Two backup batteries have to sit behind a cover in a robot's upper arm, where a fitter can change them through the window. Design what holds them.

The datum plane is the cover's machined seat, with z pointing out of the arm. Two M3 threads, 5.8 mm deep, lie in it at x 45, y ±28. Each pack is 18 × 18 × 34 mm and weighs 20 g, with its socket in one long side near the end. The sockets should face toward x = 0 and lie near the window. Cable ties will hold the packs. Leave at least 12 mm between them for wires.

Other wiring fills the window up to x 52 where |y| is under 15. Free room ends at x 74 for |y| under 25, and 45 mm below the plane. Allow for shocks of 10 g. Quantity: 1,000 a year.

At 1,000 a year a laser-cut, bent sheet needs no tool of its own. I use 1 mm S355, powder coated.

Two ears reach the threads at x 45, y ±28, and a bar joins them at x 60 to 68, clear of the wiring that ends at x 52. From the bar two tabs, each 12 mm wide, fold down at x 71 behind the packs. They fold again 35 mm down, and the lips reach 8.5 mm in under the packs. So a pack stands on its lip and leans on its tab, with its socket toward the fitter, and one cable tie round both holds it.

The packs' middles lie at y ±16, which leaves 14 mm between them for the wires. In a 10 g shock a pack pulls with 2 N about 18 mm below the bend. On a tab 12 × 1 mm that is 18 MPa, far below what the steel bears.

The model, in FreeCAD:

```python
"""Battery bracket."""

import math
import FreeCAD as App
import Part
from FreeCAD import Vector

LUGS = ((45, 28),)  # further threads in the seat
PACK = 18
PACK_X = 62
PACK_Y = 16
BRACKET_BAR, BRACKET_TAB, BRACKET_LIP, BRACKET_DEPTH = 8, 12, 9, 35
SHEET, BEND_R = 1, 1
CLEAR = {2: 2.4, 2.5: 2.9, 3: 3.4, 4: 4.5, 5: 5.5, 6: 6.6}


def polar(r, angle):
    return r * math.cos(math.radians(angle)), r * math.sin(math.radians(angle))


def both_sides(spots):
    return [(u, side * v) for u, v in spots for side in ((1, -1) if v else (1,))]


def folded(back, floor, width):
    """Sheet bent along a middle line in XZ."""
    middle_r, outer_r = BEND_R + SHEET / 2, BEND_R + SHEET
    # centres of the two bends
    x, top, low = back - middle_r, SHEET / 2 - middle_r, floor + middle_r
    lip_end = back - BRACKET_LIP

    def line(*ends):
        return Part.LineSegment(*(Vector(px, -width / 2, pz) for px, pz in ends)).toShape()

    def bend(z, r, start, end):
        spots = [polar(r, angle) for angle in (start, (start + end) / 2, end)]
        return Part.Arc(*(Vector(x + dx, -width / 2, z + dz) for dx, dz in spots)).toShape()

    outline = Part.Wire([
        line((0, SHEET), (x, top + outer_r)),
        bend(top, outer_r, 90, 0),
        line((x + outer_r, top), (x + outer_r, low)),
        bend(low, outer_r, 0, -90),
        line((x, low - outer_r), (lip_end, low - outer_r)),
        line((lip_end, low - outer_r), (lip_end, low - BEND_R)),
        line((lip_end, low - BEND_R), (x, low - BEND_R)),
        bend(low, BEND_R, -90, 0),
        line((x + BEND_R, low), (x + BEND_R, top)),
        bend(top, BEND_R, 0, 90),
        line((x, top + BEND_R), (0, 0)),
        line((0, 0), (0, SHEET)),
    ])
    return Part.Face(outline).extrude(Vector(0, width, 0))


def whole(half):
    return [*((x, -y) for x, y in half), *reversed(half)]


def bracket_plan(tab_end):
    """Half of the outline from above: an ear, the bar and a tab."""
    (u, v), back = LUGS[0], PACK_X + PACK / 2
    bar, inner, outer = back - BEND_R - 2, PACK_Y - BRACKET_TAB / 2, PACK_Y + BRACKET_TAB / 2
    return [(bar - BRACKET_BAR, inner), (u - 3.5, v - 3.5), (u - 3.5, v + 3.5), (u + 3.5, v + 3.5), (bar, outer), (tab_end, outer), (tab_end, inner), (bar, inner)]


def make_battery_bracket():
    """Two tabs fold down behind the packs and in under them; the harness passes between."""
    back, floor = PACK_X + PACK / 2 + SHEET / 2, -BRACKET_DEPTH - SHEET / 2
    sheet = folded(back, floor, 80)

    points = [Vector(x, y, SHEET) for x, y in whole(bracket_plan(back + SHEET))]
    plan = Part.Face(Part.makePolygon(points + points[:1]))
    bracket = sheet.common(plan.extrude(Vector(0, 0, floor - 2 * SHEET)))

    cuts = [Part.makeCylinder(CLEAR[3] / 2, 3 * SHEET, Vector(x, y, -SHEET))
            for x, y in both_sides(LUGS)]
    inner, outer = PACK_Y - BRACKET_TAB / 2, PACK_Y + BRACKET_TAB / 2
    for y0, y1 in ((-50, -outer), (-inner, inner), (outer, 50)):
        cuts.append(Part.makeBox(200, y1 - y0, -floor, Vector(-100, y0, floor - 5)))
    for tool in cuts:
        bracket = bracket.cut(tool)
    return bracket.removeSplitter()


result = make_battery_bracket()
Part.show(result)
```
